Two swivel casters carry the front of a 1,000 kg transport vehicle. This part holds them and passes their load into the welded frame. Heights are from the floor, widths from the vehicle's middle.

- Caster mounting plates, 80 x 80 mm, are welded under it at 185 mm to each side, with their tops at 118 mm.
- Each caster brings up to 5 kN. Its wheel trails 18 mm from the swivel axis, in any direction.
- Two upright webs, 4 mm thick, have their inner faces 78 mm from the middle. They can be notched from above, down to 118 mm.
- The side walls' inner straps stand 257 mm from the middle.
- Room: screw heads begin at 160 mm above; between the webs, cables pass below 100 mm.
- It must find its own sideways place for welding.
- 150 a year.

The load enters at 185 mm, between a web at 80 and the wall at 257. Taken as a simple span, 5 kN gives 5,000 x 105 x 72 / 177 = 214 N m.

I use one upright plate of S355, 20 mm thick and 32 mm deep, from 118 to 150 mm above the floor. Its section modulus is 20 x 32² / 6 = 3,413 mm³, so bending is 63 MPa. The caster's trail adds 90 N m of twist, about 30 MPa of shear. Both together stay far below the yield, which is 345 MPa for S355 of this thickness.

Between the webs the plate is 8 mm deeper. This belly is 155.6 mm wide and drops between the webs' 156 mm with 0.2 mm to each side, so the beam centres itself without a jig. Its lower corners are cut back as a lead-in. The ends stop 1 mm short of the straps, at 256 mm from the middle. With only 0.1 mm there, less than the belly's 0.2 mm, they would touch first, and a wall and strap rolled slightly thick would keep the beam from dropping in. The weld bridges the 1 mm gap.

The outline is a single laser cut.

The model, in OpenSCAD:

```openscad
// Cross beam. Drawn in the vehicle's x and z, from wall to wall; its belly sets it between the webs.

$fn = 96;

BODY_X = 265;
PAD_T = 10;
BEAM_T = 20;
BEAM_TOP = 150;
BEAM_BELLY = 110;
CASTER_H = 108;
ARM_UNDER = CASTER_H + PAD_T;
WALL_T = 4;
TAB_PLAY = 0.1;
END_GAP = 1;  // from each end to its strap: more than the belly's play, and bridged by the weld
WEB_X = 78;

inner = WEB_X - 2 * TAB_PLAY;
end = BODY_X - 2 * WALL_T - END_GAP;
half = [
    [inner - 2, BEAM_BELLY],
    [inner, BEAM_BELLY + 4],
    [inner, ARM_UNDER],
    [end, ARM_UNDER],
    [end, BEAM_TOP]
];

module beam() {
    linear_extrude(height = BEAM_T)
        polygon(concat(
            half,
            [for (i = [len(half) - 1 : -1 : 0]) [-half[i][0], half[i][1]]]
        ));
}

beam();
```
